Blocks stand between a transformer's coils and the steel clamps, four under and four over each of three coils. They pass on the force that keeps the windings pressed. One shape should serve everywhere.

Distances are from the limb's axis. The blocks stand 72 to either side. On that line the inner winding's outer edge lies 136 to the rear and 160 to the front, and the outer winding's at 195 and 219. Each block must reach under both. The clamp flanges run from 140 to 190 at the rear and from 196 to 246 at the front, with boards flush beside them, in to 130. A flat insulating ring under the coil is 25 from the flanges.

Within 114 the core stands level with the flanges or nearer the coils, and the upper clamps may stand up to 5 above or below their place. Copper bars need 26 free on each side of the axis.

Four rods pull 20 kN each, shared by 12 blocks: 6.7 kN. Oil to 100 °C; 12 000 a year.

The block must insulate and must not shrink under lasting pressure, or the coils come loose. Densified wood does both in hot oil. At 12 000 a year a plain shape pays: strip is sawn to length, with no hole or groove.

It is 25 high, the gap between flange and ring. A length of 90 serves front and rear. At the rear it lies from 125 to 215, at the front from 140 to 230, and so it starts at least 11 inside the inner winding's edge and ends at least 11 outside the outer one's. Its inner end stays 11 outside the part of the core that is level with the flange, so the upper clamps can stand 5 high without pressing a block against it.

At 40 wide it starts 52 from the axis, clear of the bars, and leaves 104 between two blocks for oil. At the front only 34 of its length lies on steel. Even if that took everything, it would be 6700 / (34 x 40) = 4.9 MPa. Resin holds it on the ring.

The model, in FreeCAD:

```python
"""Coil block. The origin is the middle of its underside, not the limb's axis; y runs from front to rear."""

import FreeCAD as App
import Part
from FreeCAD import Vector

YOKE_PITCH = 610
CLAMP_H = 100
CLAMP_GAP = YOKE_PITCH - CLAMP_H
COIL_H = 420
RING_T = 20
BLOCK_L, BLOCK_W = 90, 40
WRAP_H = COIL_H + 2 * RING_T
BLOCK_H = (CLAMP_GAP - WRAP_H) / 2
length = BLOCK_W
width = BLOCK_L
thickness = BLOCK_H

result = Part.makeBox(length, width, thickness, Vector(-length / 2, -width / 2, 0))
Part.show(result)
```
